A field helicopter carries its spray in two alike, removable containers of 8 litres. One person lifts them out full. 500 are needed a year.

Datum: the filler neck's axis, on the shelf that the container stands on.
- A screw cap with thread M184 × 2 closes the top. Its sealing face is 266 up.
- A self-closing outlet valve goes through the floor, 12 mm towards the body. It has an M16 stem 11 long, a flat seal 16 × 24 below and a nut inside, tightened through the mouth. Below the floor it passes a 25 mm hole in the shelf, and a hand nut on it there holds the container down.
- A frame tube stands 105 mm towards the body; the container lifts straight up past it.
- Two 12 mm stays, 125 mm ahead and behind, reach out from the body at a height of 193.5 and end 35 mm short of the datum axis.
- Crop chemicals, sun and landings at twice the weight.

Eight litres between the stays and beside the frame tube ask for a nearly square plan, so I loft rounded sections up from a smaller flat floor to about 199 × 234 mm. It holds roughly 8.7 L to the brim, leaving some room above the 8 L fill. At the stays' ends 2.5 mm a side is left. Rotation moulding holds about 1 %, here 1.2 mm a side, and a full wall bulges too. Reckoned as a 3 mm plate of 190 × 220 mm held at its edges (1.2 kPa, 600 MPa), the end wall bulges about 1.8 mm halfway up, where the body is narrower, but only about 0.5 mm at the stays' ends, or 1 mm when the sun softens it. That makes 2.2 mm at most. A length of 238 mm would hold less than 0.1 L more, but leave only 0.5 mm a side, and some full containers would jam.

HDPE stands the chemicals, and the sun too if the grade is UV-stabilised, which the order must ask for. Rotation moulding makes the closed hollow in one piece with a simple tool, which suits 500 a year better than a blow mould. It wants an even wall, here 3 mm, and no sharp corners. Left sharp, the shoulder's outer rim, 224 up, would be nearly square towards and away from the body, and powder fills such an edge badly; so it has a radius of 4 mm, which fits in the 5 mm between the wall and the neck's foot.

The neck is moulded shut, then opened and threaded on a lathe. It is 178 inside, wide enough for a hand to reach the valve's nut. An M184 × 2 thread takes about 1.2 mm of the 3 mm wall.

The valve's hole is 16.5, drilled in a jig. Its stem stands 8 mm above the inner floor, so about 0.1 L won't drain; the container must be rinsed upside down.

The model, in FreeCAD:

```python
"""Spray tank."""

import math

import FreeCAD as App
import Part
from FreeCAD import Vector

TANK_WALL = 3
VALVE_HOLE = 16.5
TANK = [(0, -76, 44, 62, 3), (8, -86, 56, 76, 3.2), (40, -96, 82, 98, 3.6), (110, -99, 98, 114, 4), (172, -99, 100, 117, 4), (200, -99, 99, 113, 3.3), (224, -98, 98, 100, 2.2)]
TANK_VALVE = (-12, 0)
TANK_RIM = 4  # radius of the shoulder's outer rim
TANK_NECK = 184
TANK_HIGH = 266


def faired(rows, count):
    """Rows at even steps, on curves through the given ones that never overshoot them."""
    steps = [math.hypot(b[0] - a[0], max(abs(v - u) for u, v in zip(a[1:], b[1:]))) for a, b in zip(rows, rows[1:])]
    rates = [[(v - u) / h for u, v in zip(a, b)] for a, b, h in zip(rows, rows[1:], steps)]
    slopes = [rates[0], *([2 * p * q / (p + q) if p * q > 0 else 0 for p, q in zip(a, b)] for a, b in zip(rates, rates[1:])), rates[-1]]
    run, out = [0], []
    for h in steps:
        run.append(run[-1] + h)
    for i in range(count):
        s = i * run[-1] / (count - 1)
        k = min(sum(r <= s for r in run), len(steps)) - 1
        t, h = (s - run[k]) / steps[k], steps[k]
        out.append([(1 + 2 * t) * (1 - t) ** 2 * a + t * (1 - t) ** 2 * h * p + t * t * (3 - 2 * t) * b + t * t * (t - 1) * h * q for a, b, p, q in zip(rows[k], rows[k + 1], slopes[k], slopes[k + 1])])
    return out


def ring(z, x0, x1, half, n):
    """32 points around a rounded section."""
    points = []
    for t in range(32):
        c, s = math.cos(math.radians(11.25 * t)), math.sin(math.radians(11.25 * t))
        k = (abs(c) ** n + abs(s) ** n) ** (-1 / n)
        points.append(Vector((x0 + x1) / 2 + (x1 - x0) / 2 * c * k, half * s * k, z))
    return points


def tank_neck(r, rounding, z0, z1):
    """A turned neck that flares out onto the shoulder at z0."""
    a = Vector(0, 0, z0)
    b = Vector(r + rounding, 0, z0)
    c = Vector(r, 0, z0 + rounding)
    d = Vector(r, 0, z1)
    e = Vector(0, 0, z1)
    bend = rounding * (1 - math.sqrt(0.5))
    middle = Vector(r + bend, 0, z0 + bend)
    profile = Part.Wire([
        Part.LineSegment(a, b).toShape(),
        Part.Arc(b, middle, c).toShape(),
        Part.LineSegment(c, d).toShape(),
        Part.LineSegment(d, e).toShape(),
        Part.LineSegment(e, a).toShape(),
    ])
    return Part.Face(profile).revolve(Vector(0, 0, 0), Vector(0, 0, 1), 360)


def tank_body(wall=0, past=0):
    """Lofted through rounded sections from floor to shoulder, with a turned neck on top; with a wall, the room inside it."""
    rows = faired(TANK, 20)
    sections, wires = [ring(*row) for row in rows], []
    for i, row in enumerate(sections):
        points = []
        for j, p in enumerate(row):
            rise = sections[min(i + 1, len(rows) - 1)][j] - sections[max(i - 1, 0)][j]
            normal = (row[(j + 1) % 32] - row[j - 1]).cross(rise).normalize()
            flat = Vector(normal.x, normal.y, 0)
            lift = wall / rise.z if i == 0 else 0.0
            points.append(p + rise * lift - flat * (wall / flat.dot(flat)))
        curve = Part.BSplineCurve()
        curve.interpolate(Points=points, PeriodicFlag=True, Parameters=[float(k) for k in range(33)])
        wires.append(Part.Wire([curve.toShape()]))
    shoulder = rows[-1][0] - wall
    body = Part.makeLoft(wires, True, False, False, 8)
    if wall:
        body = body.cut(Part.makeBox(300, 300, 20, Vector(-150, -150, shoulder)))
    else:
        top = max(body.Faces, key=lambda f: f.CenterOfMass.z)
        body = body.makeFillet(TANK_RIM, top.Edges)
    return body.fuse(tank_neck(TANK_NECK / 2 - wall, 1 + wall, shoulder, TANK_HIGH + past))


tank = tank_body()
tank = tank.cut(tank_body(TANK_WALL, 1))
tank = tank.cut(Part.makeCylinder(VALVE_HOLE / 2, 10, Vector(*TANK_VALVE, 0)))

result = tank
Part.show(result)
```
